Below the wrist of a balancer arm hangs a vertical post that carries a handle and, lower down, a gripper: 1 kN of weight, and up to 360 N m of fore-and-aft bending at the top. Its upper end is welded into a socket 60.3 mm wide and 15 mm deep. Measured down from the socket's floor, a handle block with a 60.6 mm bore covers 279 to 349 mm and is fixed by two fore-and-aft M10 screws at 296 and 332 mm and an M8 set screw from the back at 314 mm; a 48 mm tube enters from below as far as 249 mm, and the same screws pass through it. A 12 mm hose bundle comes down inside from the wrist and must leave sideways above that tube, through a rubber grommet made for a 32 mm hole. The need is 120 a year.

Socket and inner tube leave little choice of diameter: a 60 mm tube with a 5.5 mm wall fits the socket and has a 49 mm bore, 1 mm over the tube that slides into it. Its 11,800 mm³ carry 360 N m at about 31 MPa, so mild steel S235 is ample and welds well.

The post is sawn to 349 mm and ends flush with the underside of the handle block. Two 11 mm holes right through take the M10 screws. At 314 mm a 9 mm hole in the back wall alone lets the set screw pass and press on the inner tube, which takes up the play.

The hose leaves by a 32 mm hole at 137 mm, well above the inner tube. It is cut in the side of the post, on the neutral axis for fore-and-aft bending, where it weakens the tube least. All cross holes are drilled in one jig.

The part in build123d (millimetres):

```python
"""Upper post."""

from build123d import *

clear = {4: 4.5, 5: 5.5, 6: 6.6, 8: 9, 10: 11, 12: 13.5, 14: 15.5, 16: 17.5, 20: 22}
housing_height = 82
housing_drop = 24
wrist_cap_height = 26
housing_top = housing_drop + wrist_cap_height
housing_end = housing_top + housing_height
tool_boss = 36
tool_socket = 15
upper_post_d = 60
upper_post_wall = 5.5
post_hose_z = -290
post_hose_d = 32
post_bolt_pitch = 36
handle_z = -467
block_height = 70
upper_post_top = -(housing_end + tool_boss - tool_socket)
upper_post_length = upper_post_top - handle_z + block_height / 2
DOWN = (Align.CENTER, Align.CENTER, Align.MAX)
X = Vector(1, 0, 0)
Y = Vector(0, 1, 0)


def pair(span):
    return -span / 2, span / 2


def aim(at, way, across=None):
    return Plane(origin=at, z_dir=way, x_dir=across).location


def bore(d, depth):
    """Sinks a plain hole at the current locations."""
    Cylinder(d / 2, depth, align=DOWN, mode=Mode.SUBTRACT)


with BuildPart() as post:
    Cylinder(upper_post_d / 2, upper_post_length, align=DOWN)
    Hole(upper_post_d / 2 - upper_post_wall)
    with Locations(*[aim((0, 0, handle_z - upper_post_top + z), Y) for z in pair(post_bolt_pitch)]):
        Hole(clear[10] / 2)
    with Locations(aim((upper_post_d / 2, 0, post_hose_z - upper_post_top), X)):
        bore(post_hose_d, upper_post_d / 2)
    with Locations(aim((0, upper_post_d / 2, handle_z - upper_post_top), Y)):
        bore(clear[8], upper_post_d / 2)  # lets the set screw through to the lower post

result = post.part
```
